We need the front half of a welding robot's forearm. Datum: the point where roll and bend axes cross.

- Rear: bolts to a hub, 90 mm across with a 50 mm bore, whose end face is 434 mm behind the datum. The hub stands 5 mm out of a fixed ring, 142 mm across, which the part must clear as it rolls.
- Front: the wrist body, 104 mm wide, tilts from −135° to +90° between two reducers. These go in from outside, with 80 mm pilots and 94 mm flanges that seat 60 mm either side of centre.
- Two servo motors, 60 mm octagons 86 mm long, drive one reducer each by a 9 mm belt running 76.5 mm from centre. Stock belts set the pulley centres 270 and 331.5 mm apart. Each motor hangs from a 4 mm plate on three M4. A cover with a gasket closes over each belt, on twelve M4.
- A 23 mm torch cable runs from the hub's bore to the wrist; a 9.5 mm wire bundle enters 33.5 mm above the roll axis.

It carries a 5 kg wrist, and 12 kg centred up to 187 mm ahead of the datum. Keep it light. 4,000 a year.

Weight counts, and the shape is hollow in two directions: a bay for the motors and a way for the cable. That suggests A356, sand cast on its side round two cores and milled from three sides, with one gauge pin hole reamed from above.

The motors would need 172 mm end to end, and the seats are 120 mm apart. So they lie side by side, 36 mm above the roll axis, in a bay 100 mm wide, which a 5 mm wall parts from the cable. Each goes in through a window in its cheek. The bay's ramp and round nose lead the torch cable under it.

The cheeks stand 108 mm apart, 2 mm clear of the wrist on each side. Each has a channel for the motor plate and the pulleys' hubs, with a 10 mm rim round it for the cover. The belt itself runs 2 mm outside the rim, within the cover. The wall inside the rim is about 80 mm high. It is 20 mm thick at its root, 186 mm behind the datum, and thins to 8 mm by 76 mm behind it. Wrist and payload bend the pair with about 53 N m at the root and 35 N m where the wall is down to 8 mm, which is the weaker place. With the cheeks upright that is about 2 MPa. Rolled a quarter turn, it bends the walls flatwise, and taken as two loose leaves they see about 20 MPa there and 5 MPa at the root. A356-T6 yields at about 165 MPa, so casting and stiffness set the thickness.

Seven M6 hold it to the hub, and a slot takes the eighth place for the wires.

The model, in build123d:

```python
"""Fork. x runs forward along the roll axis and z up; the datum, where the bend axis crosses it, lies at x = 640."""

import math
from bisect import bisect
from collections import namedtuple
from functools import cache
from itertools import accumulate
from build123d import *

UPPER_ARM_L = 640
TORCH_BORE = 50
CENTRE = (0, 0)
AXIS_5 = (UPPER_ARM_L, 0)  # the bend axis, by (x, z)
LEAD_IN = 0.5
DRAFT = 2
FLAT_CORNER = 10  # what the end mill leaves in a pocket
WAYS = {"+X": (1, 0, 0), "-X": (-1, 0, 0), "+Y": (0, 1, 0), "-Y": (0, -1, 0), "+Z": (0, 0, 1), "-Z": (0, 0, -1)}
PITCH = {3: 0.5, 4: 0.7, 5: 0.8, 6: 1, 8: 1.25, 10: 1.5, 12: 1.75, 16: 2}
DRILL_POINT = 140
Bolts = namedtuple("Bolts", "way level spots size length grip")  # level: where the thread begins
Holes = namedtuple("Holes", "way level spots kind d depth drilled head lift sink", defaults=(0, 0, 0, 0))
Groove = namedtuple("Groove", "way top floor r width angles")  # round the axis; without angles, all round
Seat = namedtuple("Seat", "way spot top steps")  # steps: (diameter, level of the floor), from the outside in
Flat = namedtuple("Flat", "way level top corner far_corner")


def sign(way):
    return 1 if way[0] == "+" else -1


def opposite(way):
    return ("-" if way[0] == "+" else "+") + way[1]


def point(way, level, spot=CENTRE):
    u, v = spot
    return {"X": (level, u, v), "Y": (u, level, v), "Z": (u, v, level)}[way[-1]]


def site(way, level, spot=CENTRE, turn=0):
    """The place on a face, with z along way."""
    across = (0, 1, 0) if way[1] == "X" else (1, 0, 0)
    return Location(Plane(point(way, level, spot), across, WAYS[way])) * Rot(0, 0, turn)


def polar(r, angle, centre=CENTRE):
    return centre[0] + r * math.cos(math.radians(angle)), centre[1] + r * math.sin(math.radians(angle))


def ring(pcd, count, phase=0, centre=CENTRE):
    return [polar(pcd / 2, phase + 360 * k / count, centre) for k in range(count)]


def shifted(bolts, by, turn=0):
    """The same screws, seen from a frame whose origin lies elsewhere."""
    return bolts._replace(spots=[polar(math.hypot(u, v), math.degrees(math.atan2(v, u)) + turn, by) for u, v in bolts.spots])


def tapped(bolts, through=0):
    """The threads for a set of screws: blind, or through a wall of that thickness."""
    depth = math.ceil(bolts.length - bolts.grip + 1.5 * PITCH[bolts.size])
    drilled = 0 if through else math.ceil(depth + 2 * PITCH[bolts.size])
    return Holes(bolts.way, bolts.level, bolts.spots, "tap", bolts.size, through or depth, drilled)


def home(way, level, spot, drilled=5.5):
    """At an axis's zero, a gauge with two pins enters this hole and its fellow in the next link"""
    return Holes(way, level, [spot], "ream", 4, 4.5, drilled, lift=2)


def spun(points):
    """A solid of revolution about z from (radius, z) corners."""
    corners = [p for p, q in zip(points, points[1:] + points[:1]) if p != q]
    return Solid.revolve(Face(Wire.make_polygon([(r, 0, z) for r, z in corners])), 360, Axis.Z)


def drill(*sets):
    """Cuts sets of holes into the piece being built."""
    cutters = []
    for h in sets:
        core = (h.d - PITCH[h.d] if h.kind == "tap" else h.d - 0.2 * (h.kind == "ream")) / 2
        mouth = [(0, h.lift), (h.head / 2, h.lift), (h.head / 2, 0), (h.d / 2, 0)] if h.head else [(0, h.lift), (h.d / 2, h.lift)]
        if h.sink:
            mouth[-1:] = [(h.d / 2 + h.sink, mouth[-1][1]), (h.d / 2 + h.sink, 0), (h.d / 2, -h.sink)]
        tip = core / math.tan(math.radians(DRILL_POINT / 2))
        floor = [(core, -h.depth), (core, -h.drilled), (0, -h.drilled - tip)] if h.drilled else [(0, -h.depth)]
        cutter = spun(mouth + [(h.d / 2, -h.depth)] + floor)
        cutters += [site(h.way, h.level, spot) * cutter for spot in h.spots]
    add(cutters, mode=Mode.SUBTRACT)


def bore(*seats):
    """Cuts stepped seats, each step with a lead-in, into the piece being built."""
    for s in seats:
        up = sign(s.way)
        points = [(0, up * s.top), (s.steps[0][0] / 2, up * s.top), (s.steps[0][0] / 2, up * s.steps[0][1])]
        for (_, mouth), (d, floor) in zip(s.steps, s.steps[1:]):
            points += [(d / 2 + LEAD_IN, up * mouth), (d / 2, up * mouth - LEAD_IN), (d / 2, up * floor)]
        add(site(s.way, 0, s.spot) * spun(points + [(0, points[-1][1])]), mode=Mode.SUBTRACT)


def groove(g):
    """Cuts a ring groove or a curved slot into the piece being built."""
    with BuildSketch(Plane(site("+" + g.way[1], g.floor))) as sketch:
        if g.angles:
            SlotArc(Edge.make_circle(g.r, start_angle=g.angles[0], end_angle=g.angles[1]), g.width)
        else:
            Circle(g.r + g.width / 2)
            Circle(g.r - g.width / 2, mode=Mode.SUBTRACT)
    extrude(sketch.sketch, abs(g.top - g.floor), WAYS[g.way], mode=Mode.SUBTRACT)


def face_off(*flats):
    """Cuts flats into the piece being built."""
    for f in flats:
        (u0, u1), (v0, v1) = map(sorted, zip(f.corner, f.far_corner))
        add(prism(f.way[1], f.level, f.top, oblong(u0, u1, v0, v1, FLAT_CORNER)), mode=Mode.SUBTRACT)


def rod(axis, d, start, end, spot=CENTRE):
    return site("+" + axis, min(start, end), spot) * Solid.make_cylinder(d / 2, abs(end - start))


def arcs(circles):
    """Start, middle and end of each arc of the outline that runs anticlockwise round circles (u, v, radius); a negative radius is a hollow."""
    normals = [math.degrees(math.atan2(b[1] - a[1], b[0] - a[0]) - math.acos((a[2] - b[2]) / math.dist(a[:2], b[:2])))
               for a, b in zip(circles, circles[1:] + circles[:1])]
    out = []
    for k, (u, v, r) in enumerate(circles):
        sweep = (normals[k] - normals[k - 1]) % 360 - (360 if r < 0 else 0)
        out.append([polar(r, normals[k - 1] + sweep * t, (u, v)) for t in (0, 0.5, 1)])
    return out


def grown(circles, by):
    return [(u, v, r + by) for u, v, r in circles]


def swung(circles, angle, centre=CENTRE):
    return [(*polar(math.hypot(u, v), math.degrees(math.atan2(v, u)) + angle, centre), r) for u, v, r in circles]


def oblong(u0, u1, v0, v1, r):
    return [(u1 - r, v0 + r, r), (u1 - r, v1 - r, r), (u0 + r, v1 - r, r), (u0 + r, v0 + r, r)]


def outline(way, level, circles):
    """The sketch of such an outline, on a face."""
    if len(circles) == 1:
        return site(way, level, circles[0][:2], 17) * Face(Wire.make_circle(circles[0][2]))
    bends = [[point(way, level, p) for p in arc] for arc in arcs(circles)]
    edges = [e for a, b in zip(bends, bends[1:] + bends[:1]) for e in (Edge.make_three_point_arc(*a), Edge.make_line(a[2], b[0]))]
    sketch = Face(Wire(edges))
    return sketch if sketch.normal_at().dot(Vector(WAYS[way])) > 0 else -sketch


def pad(way, start, end, circles, edge=0, angle=DRAFT):
    """An outline drawn out along way with draft, and its far edge rounded."""
    along = Axis((0, 0, 0), WAYS[way])
    with BuildPart() as boss:
        extrude(outline(way, start, circles), abs(end - start))
        if angle:
            draft(boss.faces().sort_by(along)[1:-1], Plane(site(way, start)), angle)
        if edge:
            fillet(boss.faces().sort_by(along)[-1].edges(), edge)
    return boss.part


def prism(axis, start, end, circles):
    return pad("+" + axis, min(start, end), max(start, end), circles, angle=0)


def between(start, end, high):
    """The room between two faces across x that have draft from a parting on y = 0."""
    return pad("+Y", 0, 80, oblong(start, end, -100, high, 1), angle=1.2) + pad("-Y", 0, -80, oblong(start, end, -100, high, 1), angle=1.2)


def section(x, y0, y1, z0, z1, n, mid, slope):
    """The outline across X at x: y0 to y1 wide at height mid, z0 to z1 high. n (above, below): 2 an ellipse, 6 nearly square."""
    y, half, edges = (y0 + y1) / 2, (y1 - y0) / 2, []
    for high, power in zip((z1 - mid, z0 - mid), n):
        lean = min(slope * abs(high), 0.6 * half)
        turns = [k * math.pi / 400 for k in range(401)]
        rise = [abs(math.sin(t)) ** (2 / power) if 0 < k < 400 else 0 for k, t in enumerate(turns)]
        fine = [Vector(x, y + (half - lean * r) * math.copysign(abs(math.cos(t)) ** (2 / power), math.cos(t)), mid + high * r) for t, r in zip(turns, rise)]
        run = [0, *accumulate((b - a).length for a, b in zip(fine, fine[1:]))]
        spots = [(bisect(run, s := run[-1] * k / 12) - 1, s) for k in range(1, 12)]
        points = [fine[0], *(fine[i] + (fine[i + 1] - fine[i]) * ((s - run[i]) / (run[i + 1] - run[i])) for i, s in spots), fine[-1]]
        ways = [Vector(0, -lean, way * high).normalized() * (run[-1] / 12) for way in (1, -1)]
        edges.append(Edge.make_spline(points, ways, parameters=list(range(13)), scale=False))
    return Wire(edges)


def even(rows):
    """Rows at even steps, on curves that pass through the given ones and never overshoot them."""
    steps = [math.hypot(b[0] - a[0], max(abs(v - u) for u, v in zip(a[1:5], b[1:5]))) for a, b in zip(rows, rows[1:])]
    rates = [[(v - u) / h for u, v in zip(a, b)] for a, b, h in zip(rows, rows[1:], steps)]
    slopes = [rates[0], *([2 * p * q / (p + q) if p * q > 0 else 0 for p, q in zip(a, b)] for a, b in zip(rates, rates[1:])), rates[-1]]
    out, count = [], max(round(sum(steps) / 25), 8)
    for i in range(count):
        s, k = i * sum(steps) / (count - 1), 0
        while k < len(steps) - 1 and s > steps[k]:
            s, k = s - steps[k], k + 1
        t, h = s / steps[k], steps[k]
        out.append([(1 + 2 * t) * (1 - t) ** 2 * a + t * (1 - t) ** 2 * h * p + t * t * (3 - 2 * t) * b + t * t * (t - 1) * h * q
                    for a, b, p, q in zip(rows[k], rows[k + 1], slopes[k], slopes[k + 1])])
    return out


def body(rows, at, mid=0):
    """A smooth solid through rows (along, across from, to, along the pull from, to, fullness above, below), parted at mid."""
    return Solid.make_loft([at * section(*r[:5], r[5:], mid, math.tan(math.radians(DRAFT))) for r in even(rows)])


LENGTHWISE = Plane((0, 0, 0), (1, 0, 0), (0, -1, 0))  # rows: x, z from, to, -y from, to
Wave = namedtuple("Wave", "case_d flange_d output_l screws")
WRIST_WAVE = Wave(80, 94, 20, ring(87, 8, 22.5))
WAVE_FLANGE_T = 6
FORK_X = 203
FORK_BOLTS = Bolts("-X", FORK_X + 3, ring(68, 8, 90)[1:], 6, 80, 68)
WIRE_SLOT_R, WIRE_SLOT_W, WIRE_SLOT_ANGLES = 33.5, 10, (78, 102)  # takes the place of the eighth screw
CHEEK_IN = 54
CHEEK_FLOOR = 60
CHEEK_RIM = 70
BELT_PITCH = 3
WRIST_MOTOR_Z, MOTOR_PLATE_T = 36, 4
Belt = namedtuple("Belt", "way teeth driver driven")
BEND_BELT, TWIST_BELT = Belt("-Y", 211, 32, 30), Belt("+Y", 251, 30, 30)


def pitch_r(teeth):
    return teeth * BELT_PITCH / (2 * math.pi)


def belt_span(belt):
    """The distance between the pulleys at which a stock belt is taut."""
    straight = BELT_PITCH * (belt.teeth - (belt.driver + belt.driven) / 2) / 2
    return straight - (pitch_r(belt.driven) - pitch_r(belt.driver)) ** 2 / (2 * straight)


def motor_spot(belt):
    return UPPER_ARM_L - math.sqrt(belt_span(belt) ** 2 - WRIST_MOTOR_Z ** 2), WRIST_MOTOR_Z


def on_cheek(bolts, way):
    """Screws of the left cheek, on either cheek."""
    return bolts._replace(way=way, level=sign(way) * bolts.level)


def socket_turn(belt):
    """Each wrist motor's sockets look into the room behind the other's tail: the bend motor's backward, the twist motor's forward."""
    return 180 if belt is BEND_BELT else 0


def motor_plate_bolts(belt):
    return shifted(MOTOR_PLATE_BOLTS, motor_spot(belt), socket_turn(belt))


WAVE_CASE_BOLTS = shifted(Bolts("+Y", CHEEK_FLOOR, WRIST_WAVE.screws, 3, 12, WAVE_FLANGE_T), AXIS_5)
MOTOR_PLATE_BOLTS = Bolts("+Y", CHEEK_FLOOR, [(-41, 0), (41, -23), (41, 23)], 4, 10, MOTOR_PLATE_T)
CHEEK_OUTLINE = [(*AXIS_5, 57), (420, -120, 200), (276, 52, 26), (280, 10, 30), (400, -418, -400)]
RIM_W = 10
COVER_SCREWS = 12
FORK_NECK_ROWS = [(FORK_X - 4, -70, 70, -70, 70, 2, 2), (222, -66, 69, -68, 68, 2.1, 2.1), (250, -46, 70, -64, 64, 2.6, 2.6),
                  (280, -26, 72, -60, 60, 3.4, 3.4), (320, -12, 72, -56, 56, 4, 4)]
FORK_GAP = [(454, 0, 42), (490, -142, -100), (564, 30 - CHEEK_IN, 30), (720, 10 - CHEEK_IN, 10),
            (720, CHEEK_IN - 10, 10), (564, CHEEK_IN - 30, 30), (490, 142, -100)]
BAY_BACK, BAY_FRONT, BAY_HALF, BAY_WALL, BAY_NOSE_R = 260, 407, 50, 5, 22
BAY_FLOOR, BAY_ROOF = WRIST_MOTOR_Z - 33, WRIST_MOTOR_Z + 33
MOTOR_BAY = [*[(x, BAY_FLOOR + BAY_NOSE_R, BAY_NOSE_R) for x in (304, BAY_FRONT - BAY_NOSE_R)], *oblong(BAY_BACK, BAY_FRONT, 24, BAY_ROOF, 5)[1:]]
WIRE_TROUGH, WIRE_TROUGH_W = oblong(BAY_BACK + 1, BAY_FRONT - 1, -12, BAY_ROOF - 5, 18), 15  # takes the twist motor's leads forward under it
WINDOW_SIDE = [(62, 8, 8), (37, 19, -3), (30, 28, 4), (-30, 28, 4)]
MOTOR_WINDOW = WINDOW_SIDE + [(u, -v, r) for u, v, r in WINDOW_SIDE[::-1]]
PLATE_SEATS = [((-41, -32), (53, 32)), ((-51, -22), (-21, 22))]
CABLE_ARCH, ARCH_BACK, FORK_BORE_END = [(0, -4, 27), (-34, -70, 14), (34, -70, 14)], 236, 252
COVER_LINE = outline("+Y", 0, grown(CHEEK_OUTLINE, -RIM_W / 2)).outer_wire()
COVER_BOLTS = Bolts("+Y", CHEEK_RIM, [(round(p.X, 1), round(p.Z, 1)) for p in (COVER_LINE @ ((k + 0.4) / COVER_SCREWS) for k in range(COVER_SCREWS))], 4, 12, 5)
BELTS = (BEND_BELT, TWIST_BELT)
FORK_FLATS = [flat for b in BELTS for flat in (
    Flat(b.way, sign(b.way) * CHEEK_RIM, sign(b.way) * (CHEEK_RIM + 5), (240, -66), (706, 90)),
    *[Flat(b.way, sign(b.way) * CHEEK_FLOOR, sign(b.way) * CHEEK_RIM, *[(motor_spot(b)[0] + sign(b.way) * u, WRIST_MOTOR_Z + v) for u, v in seat]) for seat in PLATE_SEATS])]
FORK_SEATS = [
    Seat("-X", CENTRE, FORK_X - 7, [(150, FORK_X), (90, FORK_BOLTS.level), (TORCH_BORE, FORK_BORE_END)]),
    *[Seat(b.way, AXIS_5, sign(b.way) * CHEEK_RIM, [(WRIST_WAVE.flange_d + 1, sign(b.way) * CHEEK_FLOOR), (WRIST_WAVE.case_d, sign(b.way) * (CHEEK_IN - 1))])
      for b in BELTS],
]
FORK_SLOT = Groove("-X", FORK_BOLTS.level, 242, WIRE_SLOT_R, WIRE_SLOT_W, WIRE_SLOT_ANGLES)
FORK_HOME = home("+Z", CHEEK_OUTLINE[0][2], (UPPER_ARM_L, CHEEK_FLOOR), 4.5)
FORK_HOLES = [
    tapped(FORK_BOLTS), home("+Y", 69, (FORK_X + 9, 0)),
    *[holes for b in BELTS for holes in (
        tapped(on_cheek(COVER_BOLTS, b.way)), tapped(on_cheek(WAVE_CASE_BOLTS, b.way), CHEEK_FLOOR - CHEEK_IN),
        tapped(on_cheek(motor_plate_bolts(b), b.way))._replace(drilled=CHEEK_FLOOR - BAY_HALF + 1))],
]


@cache
def fork_skin():
    with BuildPart() as skin:
        add([pad(b.way, 0, CHEEK_RIM + 2.5, grown(CHEEK_OUTLINE, 2), angle=1.5) for b in BELTS])
        add(body(FORK_NECK_ROWS, LENGTHWISE) & between(FORK_X - 3.5, UPPER_ARM_L, 100))
        for b in BELTS:  # the channels under the belts
            add(pad(opposite(b.way), sign(b.way) * (CHEEK_RIM + 3), sign(b.way) * (CHEEK_FLOOR + 2), grown(CHEEK_OUTLINE, -RIM_W), 2, 3), mode=Mode.SUBTRACT)
    return skin.part


@cache
def fork_gap():
    """The gap between the cheeks, and the arch under the motors that the torch cable runs in."""
    cable_way = pad("-X", 460, ARCH_BACK, CABLE_ARCH, 10, 0) - prism("Y", -BAY_HALF, BAY_HALF, grown(MOTOR_BAY, BAY_WALL))
    return prism("Z", -90, 110, FORK_GAP) + cable_way + rod("X", TORCH_BORE - 8, FORK_X - 40, FORK_BORE_END)


@cache
def fork_room():
    """The wrist motors' bay, with a window in each cheek"""
    with BuildPart() as room:
        add(prism("Y", -BAY_HALF, BAY_HALF, MOTOR_BAY))
        middle = BAY_HALF - WIRE_TROUGH_W / 2
        add([pad(way, middle, middle + sign(way) * WIRE_TROUGH_W / 2, WIRE_TROUGH, 3) for way in ("+Y", "-Y")])
        add(prism("X", FORK_SLOT.floor - 2, 266, oblong(-16, 16, 28, 48, 5)))
        for b in BELTS:
            add(pad(b.way, sign(b.way) * 45, sign(b.way) * 90, swung(MOTOR_WINDOW, socket_turn(b), motor_spot(b)), angle=1))
    return room.part


with BuildPart() as fork:
    add(fork_skin())
    add([fork_gap(), fork_room()], mode=Mode.SUBTRACT)
    face_off(*FORK_FLATS)
    bore(*FORK_SEATS)
    groove(FORK_SLOT)
    drill(*FORK_HOLES, FORK_HOME)

result = fork.part
```
